- Carries a stack of up to 6 kg of microplates up a shaft. The lowest plate, 127.76 × 85.48 mm ±0.25, must sit located, and plates are lowered in by a robot.
- The robot also takes that last plate, gripping the middle 50 mm of its long sides.
- Datum: centre of the plate.
- Two arm flanges lie below, with M4 threads at x ±12, y ±42.
- Shaft: 95.25 mm in x, 142 mm in y. Each corner holds an angle guide: 14.4 mm along the end and 6.5 mm thick there, 19.1 mm along the side and 4.3 mm thick there. The guides leave 86.7 × 129 mm for plates.
- It must come out from above for cleaning, and be centred on the guides when fitted.
- Operators need to see which corner takes well A1: +x, +y.
- Ethanol and detergent; 150 a year.

The guides own the corners, so the platform is a cross: 92.5 mm wide across the middle and 136 mm long over its 60 mm end lugs. I mill it from 6061 and anodise it; outline, nest and lead-ins come from one set-up.

The nest is 86.3 × 128.5 mm and 3.5 mm deep, about 0.4 mm clear a side. That is tighter than the shaft, so the platform decides where the lowest plate sits. The upper 1.5 mm of the lugs opens at 45° to lead a plate in.

A 56 mm gap in each long side leaves six lugs and lets the gripper reach the last plate.

Four M4 button screws go in from above. Their heads sit 0.4 mm below the top of the 6 mm floor, and the 5 mm holes give 0.5 mm each way for centring. A 3.3 mm hole marks the A1 corner.

The part in CadQuery (millimetres):

```python
"""Platform. An SBS nest: six lugs with lead-ins, the long sides open to a gripper, a hole at the corner of well A1."""

import cadquery as cq

NEST_W, NEST_L, NEST_DEPTH, NEST_LEAD = 86.3, 128.5, 3.5, 1.5     # SBS nest
PLATFORM_W, PLATFORM_L, PLATFORM_T = 92.5, 136, 6
SIDE_LUG_SPAN, END_LUG_W, GRIP_GAP = 98, 60, 56
PLATFORM_SCREW_X, PLATFORM_SCREW_Y = 12, (-42, 42)
SIDES = (-1, 1)

PLATFORM_SCREWS = [(s * PLATFORM_SCREW_X, y) for s in SIDES for y in PLATFORM_SCREW_Y]
A1_MARK = (34, 40)


def platform_outline(height):
    """A cross, which leaves the corners to the guides."""
    a, b = END_LUG_W / 2, SIDE_LUG_SPAN / 2
    base = cq.Workplane("XY").workplane(offset=-PLATFORM_T)
    return (
        base.rect(END_LUG_W, PLATFORM_L).extrude(height)
        .union(base.rect(PLATFORM_W, SIDE_LUG_SPAN).extrude(height))
        .edges("|Z")
        .edges(cq.selectors.BoxSelector((-a - 1, -b - 1, -height), (a + 1, b + 1, height)))
        .fillet(10)
        .edges("|Z and (<X or >X or <Y or >Y)")
        .fillet(1)
    )


nest = cq.Workplane("XY").rect(NEST_W, NEST_L).extrude(NEST_DEPTH)
lead = (
    cq.Workplane("XY")
    .workplane(offset=NEST_DEPTH - NEST_LEAD)
    .rect(NEST_W, NEST_L)
    .extrude(NEST_LEAD, taper=-45)
)
grip = cq.Workplane("XY").rect(PLATFORM_W, GRIP_GAP).extrude(NEST_DEPTH)

platform = platform_outline(PLATFORM_T + NEST_DEPTH).cut(nest).cut(lead).cut(grip)

result = (
    platform
    .copyWorkplane(cq.Workplane("XY"))
    .pushPoints(PLATFORM_SCREWS)
    .cboreHole(5, 9, 2.6)
    .copyWorkplane(cq.Workplane("XY"))
    .pushPoints([A1_MARK])
    .hole(3.3)
)
```
